- Carries the wiping cloth under a small floor robot. The cloth should follow the floor under little more than its own weight, since the drive can spare only about 0.1 N.
- Datum: robot centre at floor level, y to the rear, z up.
- Cloth: 74 × 40, corner radius 10, centred at y 34. With its hook-and-loop tape (64 × 30) it is 3.5 thick.
- The robot's underside is at z 6. Two guide holes go up from it at x ±18.3, y 34, 5.0 in diameter at their upper end, z 10.
- Washer-head screws, 2.3 × 6 with a 6.5 washer, can be driven from above the guides.
- The openings for the rollers begin at x ±38.3, and those for the exhaust air at y 55.5; keep clear of them.
- Travel wanted: at least 1 mm up and down.
- The cloth may be damp.
- 200,000 a year.

Because the cloth may press only with its own weight, the plate floats. It is a flat ABS moulding, 74 × 40 × 1.2, the same outline as the cloth, and weighs about 4 g. Its underside lies at z 3.5 on the tape, so 1.3 mm remains before it meets the robot's underside.

Two posts rise into the guides. They taper from 4.7 to about 4.6 in the 5.0 holes, loose enough to slide with dust in them, while two posts stop the plate from turning. They end at z 11.2, 1.2 above the guides. A washer-head screw in each post overlaps its guide by 0.75 all round, so the plate drops 1.2 when the robot is lifted and then hangs. The pilot holes run 6.7 deep, into the plate itself, which gives the 6 mm screws full depth and avoids thick plastic at the posts' roots. Everything draws upward from a flat parting face.

The model, in CadQuery:

```python
"""Mop plate. It lies on the floor by its own weight; two posts slide in the base, and washer-head screws keep them in."""

from math import radians, tan
import cadquery as cq

THIN = 1.2
LEAD = 0.3
PILOT_D = 1.8
MOP_SIZE = (74, 40)
MOP_CORNER = 10
MOP_Y = 34
MOP_T = 1.5
TAPE_T = 1
MOP_PLATE_Z = MOP_T + 2 * TAPE_T
MOP_DROP = 1.2
MOP_POSTS = [(x, MOP_Y) for x in (-18.3, 18.3)]
MOP_POST_D = 4.6
MOP_GUIDE_Z = 10


def lean(height, angle):
    return abs(height) * tan(radians(angle))


def turned(profile, at=(0, 0)):
    """Revolves a profile of (r, z) about an upright axis."""
    solid = cq.Workplane("XZ").polyline(profile).close().revolve(360, (0, 0, 0), (0, 1, 0))
    return solid.translate((*at, 0))


def pilot(mouth, end, at=(0, 0)):
    """A drafted pilot hole for a tapping screw."""
    r = PILOT_D / 2 + 0.03
    return turned([(0, mouth), (r + LEAD, mouth), (r, mouth - LEAD), (r - lean(end - mouth, 0.55), end), (0, end)], at)


top = MOP_GUIDE_Z + MOP_DROP
plate = (
    cq.Workplane("XY", origin=(0, MOP_Y, MOP_PLATE_Z))
    .box(*MOP_SIZE, THIN, centered=(True, True, False))
    .edges("|Z")
    .fillet(MOP_CORNER)
)
for at in MOP_POSTS:
    post = turned([(0, MOP_PLATE_Z + THIN), (MOP_POST_D / 2 + 0.05, MOP_PLATE_Z + THIN), (MOP_POST_D / 2 - 0.02, top - LEAD), (MOP_POST_D / 2 - LEAD, top), (0, top)], at)
    plate = plate.union(post).cut(pilot(top, MOP_PLATE_Z + 1, at))

result = plate
```
